A thin link hangs from the side of a prosthetic knee's head and tells a sensor how far the knee is bent. It needs a pivot.

Measure from the outer face of the head's lobe. Inward, the lobe has a Ø7 through hole, 8.5 mm long, with a 0.4 mm chamfer at its mouth. It opens into a slot where other parts move, so nothing may stick out there. Outward, the link carries a bush with an 8 mm bore, from 0.1 to 5.1 mm. The frame's cheek passes at 6.5 mm.

The pivot must keep the link from coming off. The load is under 2 N, but the link swings through more than 120° with every deep bend, in sweat and damp. It's put in from outside, and we need 300 a year.

At 2 N strength doesn't matter; fit and room do. It is a headed pin, turned in one piece from stainless 303, blackened.

The Ø6.97 shank goes 8 mm into the lobe and stops 0.5 short of the slot. Its 0.03 mm of play is there for retaining compound, so the hole needs no press fit. At the lobe's face it steps up to Ø7.97, which runs in the bush and sets the depth. The hole's chamfer leaves that step a rim under 0.1 mm wide to stand on, which is enough for this load.

The running length is 5.2 mm, so the bush keeps 0.1 mm of end play on each side. A Ø11 head, only 0.8 mm thick, holds the link on and ends at 6.0 mm, 0.5 clear of the cheek.

The model, in build123d:

```python
"""Link pin, along z, which points outward. z = 0 is the middle of the knee's head; the lobe's outer face lies at z = HEAD_X."""

from build123d import *

LEAD_IN = 0.4  # chamfer of bores and shaft ends
HEAD_X = 19.5
SLOT_W = 22
LINK_HOLE_D = 7
BOND = 0.03  # play of seats that take retaining compound
LINK_PIN_D, LINK_PIN_HEAD_D, LINK_BUSH_L, LINK_BUSH_X = 8, 11, 5, HEAD_X + 0.1


def turned(profile, axis=Axis.Z):
    """A solid of revolution from (radius, place along the axis) corners; a third number is the radius of the arc that ends there."""
    plane = Plane.XZ if axis == Axis.Z else Plane((0, 0, 0), x_dir=(0, 1, 0), z_dir=(0, 0, -1))
    with BuildPart() as solid:
        with BuildSketch(plane):
            with BuildLine():
                for a, b in zip(profile, [*profile[1:], profile[0]]):
                    RadiusArc(a[:2], b[:2], b[2]) if len(b) > 2 else Line(a[:2], b[:2])
            make_face()
        revolve(axis=axis)
    return solid.part


LINK_PIN_HEAD_X = LINK_BUSH_X + LINK_BUSH_L + 0.1
LINK_PIN_OUTSIDE = [((LINK_HOLE_D - BOND) / 2 - LEAD_IN, SLOT_W / 2 + 0.5), ((LINK_HOLE_D - BOND) / 2, SLOT_W / 2 + 1.5), ((LINK_HOLE_D - BOND) / 2, HEAD_X), ((LINK_PIN_D - 0.03) / 2, HEAD_X),
                    ((LINK_PIN_D - 0.03) / 2, LINK_PIN_HEAD_X), (LINK_PIN_HEAD_D / 2, LINK_PIN_HEAD_X), (LINK_PIN_HEAD_D / 2, LINK_PIN_HEAD_X + 0.8)]

with BuildPart() as pin:
    add(turned([(0, LINK_PIN_OUTSIDE[0][1]), *LINK_PIN_OUTSIDE, (0, LINK_PIN_OUTSIDE[-1][1])]))

result = pin.part
```
